- One of two parallel beams of a robot's flipper arm, centred 39 mm either side of the arm's middle. Two a year.
- Datum: hinge axis, measured along the beam.
- At 0: a 32 mm round hub crosses, welded to both beams.
- At 646, and 22 below the beam's axis: a 32 mm sleeve for the ram's pin. The rod's 45 mm eye works between the beams.
- Legs to the blade are welded on outside, from 523 to 558; braces underneath at about 684. A 26 x 10 mm steel flat is welded underneath from 270 to 610.
- Sheet covers on top take M6 screws at 228 and 701; there is no access for nuts.
- At relief pressure with the blade held down, the hinge pulls each beam with 12.8 kN along and 2.8 kN downward. Normal pressure gives 80 % of that.
- The free end is exposed to hands. Weight is critical.

Bending peaks where the legs begin: 2.8 kN x 0.523 m, plus 12.8 kN x 9 mm because the pull acts above the centre of tube and flat, makes 1.58 kN m. A 30 x 30 x 3 mm S355 tube with the flat beneath it then sees about 420 MPa, over nominal yield, and about 340 MPa at normal pressure. I accept a small set at relief pressure because a 4 mm wall adds 0.5 kg per beam.

The 30 mm width leaves 48 mm between the beams, enough for the rod's eye. The tube is sawn 753 mm long, starting 8 mm ahead of the hinge axis. Its tail is saddled to 32 mm so that it wraps the hub, and a second saddle in the underside takes the ram's sleeve. Both give long welds around the loaded parts.

Two 9 mm holes in the top wall take rivet nuts for the covers. The open far end has its edges filed by 0.25 mm.

The part in FreeCAD (millimetres):

```python
"""Arm tube. Saddled at the tail for the hinge hub, and underneath for the ram's sleeve.

It lies along x, top up, with x = 0 at the sawn tail, 8 mm ahead of the hinge axis: a station of 646 from the hinge is x = 638 here.
"""

import FreeCAD as App
import Part
from FreeCAD import Vector

Y = Vector(0, 1, 0)
Z = Vector(0, 0, 1)
EDGE_BREAK = 0.25
RIVET_NUT_D = 9
TUBE, TUBE_R = 30, 4
ARM_WALL = 3
ARM_L, ARM_TAIL = 761, 8
COVER_BOLTS = (228, 701)
SLEEVE_D = 32
RAM_PIN_ALONG, RAM_PIN_UNDER = 646, 22

length = ARM_L - ARM_TAIL


def rounded_bar(size, radius):
    """A square bar along x, centred on the axis, with its long edges rounded."""
    bar = Part.makeBox(length, size, size, Vector(0, -size / 2, -size / 2))
    long_edges = [e for e in bar.Edges if abs(e.CenterOfMass.x - length / 2) < 0.01 and abs(e.Length - length) < 0.01]
    return bar.makeFillet(radius, long_edges)


# The tube as it leaves the saw, along x
tube = rounded_bar(TUBE, TUBE_R).cut(rounded_bar(TUBE - 2 * ARM_WALL, TUBE_R - ARM_WALL))

# The edges of its open far end broken, inside and out
tube = tube.makeChamfer(EDGE_BREAK, [e for e in tube.Edges if e.CenterOfMass.x > length - 0.01])

# Sideways through both walls: the hinge hub and the ram's sleeve
holes = [
    Part.makeCylinder(SLEEVE_D / 2, 2 * TUBE, Vector(x - ARM_TAIL, -TUBE, z), Y)
    for x, z in ((0, 0), (RAM_PIN_ALONG, -RAM_PIN_UNDER))
]

# Rivet nuts for the cover, in the top wall only
holes += [
    Part.makeCylinder(RIVET_NUT_D / 2, 4 * ARM_WALL, Vector(x - ARM_TAIL, 0, TUBE / 2 - 2 * ARM_WALL), Z)
    for x in COVER_BOLTS
]

result = tube
for hole in holes:
    result = result.cut(hole)

Part.show(result)
```
